All power, signals and air enter our robot arm through one plate at the rear of its base. Please design it; we need 800 a year.

Datum: plate centre, seen from outside, x right, y up. The base has a 198 × 120 mm window and ten M5 threads at (±36, ±67), (±108, ±67) and (±108, 0). Its flat seat is 244 mm wide and reaches 80 mm up and 98 mm down. A gasket lies between.

Outside:
- power socket at (−72, 0), body 34 × 84, M4 screws at ±16, ±51.5 from its centre
- signal socket at (0, 10), body 34 × 64, M4 at ±16, ±41.5
- battery holder at (72, 20), 12 mm snout, M4 at ±35 vertically
- two M12 air unions at (36, −40) and (58, −40)

Inside:
- earth bar at (−36, 10), M4 at ±43 vertically
- cable bracket, M6 at (±9, −52)
- earth screw, M6 at (−36, −50)

Plugs are levered on and off by hand in grinding dust.

Everything here hangs on one flat piece that must also press a gasket evenly. I take 6 mm S355, laser-cut to 236 × 148 mm, which stays on the base's seat all round.

The thickness comes from the threads. Tapped straight through, it gives the M4 screws 1.5 diameters of engagement and the M6 screws one. These screws need no nuts behind the plate, where wiring fills the window. Twelve M4 and three M6 threads are tapped after cutting.

The socket openings are 36 × 86 and 36 × 66 mm, 1 mm clear of each body all round. The battery snout and the air unions get 12.5 mm holes. Ten 5.5 mm holes take the M5 screws, spaced round the edge so that the gasket is squeezed on all four sides.

Powder coating protects the steel, with contact faces masked where earth needs bare metal.

CAD program (build123d, mm):

```python
"""Connector plate."""

from collections import namedtuple
from math import atan2, cos, radians, tan
from build123d import *

BASE = Location()
STOCK = 3  # on the machined faces of castings
LEAD_IN = 0.5
SEAL_TAPER, SEAL_LEADS = 20, {"ring bore": 2.5, "seal seat": 1, "seal track": 2}  # the lead-ins that rubber slides over: degrees, and their lengths
MARK_DEPTH = 0.8
PITCH = {3: 0.5, 4: 0.7, 5: 0.8, 6: 1, 8: 1.25, 10: 1.5, 12: 1.75}
CLEAR = {3: 3.4, 4: 4.5, 5: 5.5, 6: 6.6, 8: 9, 10: 11, 12: 13.5, 16: 18}
PLUG_PITCH = 1
Holes = namedtuple("Holes", "kind d depth places")  # kind: drill, ream, tap, tap through, port, sink, cone, bore, seat, ring bore, seal seat
Facing = namedtuple("Facing", "place length width")
Mark = namedtuple("Mark", "place length")  # a notch along the place's x; the two of a joint line up at its zero


def on_bottom(x, y, z):
    return Pos(x, y, z) * Rot(180, 0, 0)


def raised(places, height):
    return [p * Pos(0, 0, height) for p in places]


def turned_over(places):
    return [p * Rot(180, 0, 0) for p in places]


def rectangle(u0, u1, v0, v1, radius=0):
    return [(u0, v0, radius), (u1, v0, radius), (u1, v1, radius), (u0, v1, radius)]


def seal_lead(kind):
    """The width and the length of a lead-in for rubber."""
    return SEAL_LEADS[kind] * tan(radians(SEAL_TAPER)), SEAL_LEADS[kind]


PANEL_THICK = 6
PANEL_OUTLINE = rectangle(-118, 118, -74, 74, 6)
PANEL_SCREWS = [(u, v) for u in (-108, -36, 36, 108) for v in (-67, 67)] + [(-108, 0), (108, 0)]
Housing = namedtuple("Housing", "place length columns rows")  # heavy-duty sockets, far enough apart for their levers and a finger
PANEL_SOCKETS = {"Power socket": Housing(Pos(-72, 0), 93, 4, 10), "Panel socket": Housing(Pos(0, 10), 73, 6, 7)}  # sizes 16B and 10B
SOCKET_SCREWS = {housing: [Pos(u, side * (housing.length / 2 + 5)) for u in (-16, 16) for side in (-1, 1)] for housing in PANEL_SOCKETS.values()}
SOCKET_THREADS = [housing.place * p for housing, places in SOCKET_SCREWS.items() for p in places]
BATTERY, BATTERY_SCREWS = Pos(72, 20), [Pos(0, v) for v in (-35, 35)]
PANEL_AIR, PANEL_EARTH, PANEL_BRACKET = [Pos(36, -40), Pos(58, -40)], Pos(-36, -50), [Pos(u, -52) for u in (-9, 9)]
EARTH_BAR = on_bottom(-36, 10, 0)
BAR_SCREWS = [Pos(0, v) for v in (-43, 43)]


def outline(corners, inset=0):
    """A face inside corners (u, v, radius) that run anticlockwise, its sides moved in by inset."""
    points, bends = [Vector(c[0], c[1]) for c in corners], []
    for k, point in enumerate(points):
        come, go = (point - points[k - 1]).normalized(), (points[(k + 1) % len(points)] - point).normalized()
        turn = atan2(come.cross(go).Z, come.dot(go))
        inward = (Vector(-come.Y, come.X) + Vector(-go.Y, go.X)).normalized()
        point, side = point + inward * (inset / cos(turn / 2)), 1 if turn > 0 else -1
        radius = max(corners[k][2] - side * inset, 0.5) if len(corners[k]) > 2 and corners[k][2] else 0
        leg = radius * tan(abs(turn) / 2)
        bends.append((point - come * leg, point + inward * (side * radius * (1 / cos(turn / 2) - 1)), point + go * leg))
    edges = []
    for bend, after in zip(bends, bends[1:] + bends[:1]):
        if (bend[2] - bend[0]).length > 1e-6:
            edges.append(Edge.make_three_point_arc(*bend))
        if (after[0] - bend[2]).length > 1e-6:
            edges.append(Edge.make_line(bend[2], after[0]))
    return Face(Wire(edges))


def prism(plane, corners, start, end):
    return Solid.extrude(plane.offset(start) * outline(corners), plane.z_dir * (end - start))


def spun(profile, place=BASE):
    """The solid of revolution of a profile (radius, height, corner radius) about a place's z."""
    return Solid.revolve(Plane.XZ * outline(profile), 360, Axis.Z).moved(place)


def hole_profile(kind, d, depth):
    r = d / 2
    if kind in ("tap", "port"):
        pitch = PLUG_PITCH if kind == "port" else PITCH[d]
        core = round(d - pitch, 1) / 2
        thread, drilled = (10, depth) if kind == "port" else (depth, depth + 2.5 * pitch)
        return [(r, 0), (r, -thread), (core, -thread), (core, -drilled), (0, -drilled - core * tan(radians(20)))]
    if kind == "ream":
        return [(r, 0), (r, -depth), (r - 0.1, -depth), (r - 0.1, -depth - 1), (0, -depth - 1 - (r - 0.1) * tan(radians(20)))]
    if kind == "seat" or kind in SEAL_LEADS:
        wide, long = seal_lead(kind) if kind in SEAL_LEADS else (LEAD_IN, LEAD_IN)
        return [(r + wide, 0), (r, -long), (r, -depth), (0, -depth)]
    if kind == "cone":
        return [(r, 0), (0, -depth)]
    if kind == "sink":
        return [(1.12 * d, 0), (CLEAR[d] / 2, CLEAR[d] / 2 - 1.12 * d), (CLEAR[d] / 2, -depth), (0, -depth)]
    return [(r, 0), (r, -depth), (0, -depth)]


def machine(*cuts):
    """Cuts faces, zero marks and groups of holes into the part that is being built."""
    for cut in cuts:
        if isinstance(cut, Facing):
            add(prism(Plane(cut.place), rectangle(-cut.length / 2, cut.length / 2, -cut.width / 2, cut.width / 2), 0, 2 * STOCK), mode=Mode.SUBTRACT)
        elif isinstance(cut, Mark):
            with BuildSketch(Plane(cut.place).offset(-MARK_DEPTH)) as floor:
                SlotCenterToCenter(cut.length, 0.1)
            with BuildSketch(Plane(cut.place).offset(MARK_DEPTH)) as mouth:
                SlotCenterToCenter(cut.length, 4 * MARK_DEPTH)
            loft([floor.sketch, mouth.sketch], ruled=True, mode=Mode.SUBTRACT)
        else:
            with Locations(*cut.places):
                add(spun([(0, 0), *hole_profile(cut.kind, cut.d, cut.depth)]), mode=Mode.SUBTRACT, clean=False)


PANEL_THREADS = [Holes("tap through", 4, PANEL_THICK, raised(SOCKET_THREADS + [BATTERY * p for p in BATTERY_SCREWS] + turned_over([EARTH_BAR * p for p in BAR_SCREWS]), PANEL_THICK)),
                 Holes("tap through", 6, PANEL_THICK, raised([PANEL_EARTH, *PANEL_BRACKET], PANEL_THICK))]

with BuildPart() as plate:
    with BuildSketch():
        add(outline(PANEL_OUTLINE))
        for housing in PANEL_SOCKETS.values():
            with Locations(housing.place):
                RectangleRounded(36, housing.length - 7, 2, mode=Mode.SUBTRACT)
        with Locations(*PANEL_SCREWS):
            Circle(CLEAR[5] / 2, mode=Mode.SUBTRACT)
        with Locations(BATTERY, *PANEL_AIR):
            Circle(6.25, mode=Mode.SUBTRACT)
    extrude(amount=PANEL_THICK)
    machine(*PANEL_THREADS)

result = plate.part
```
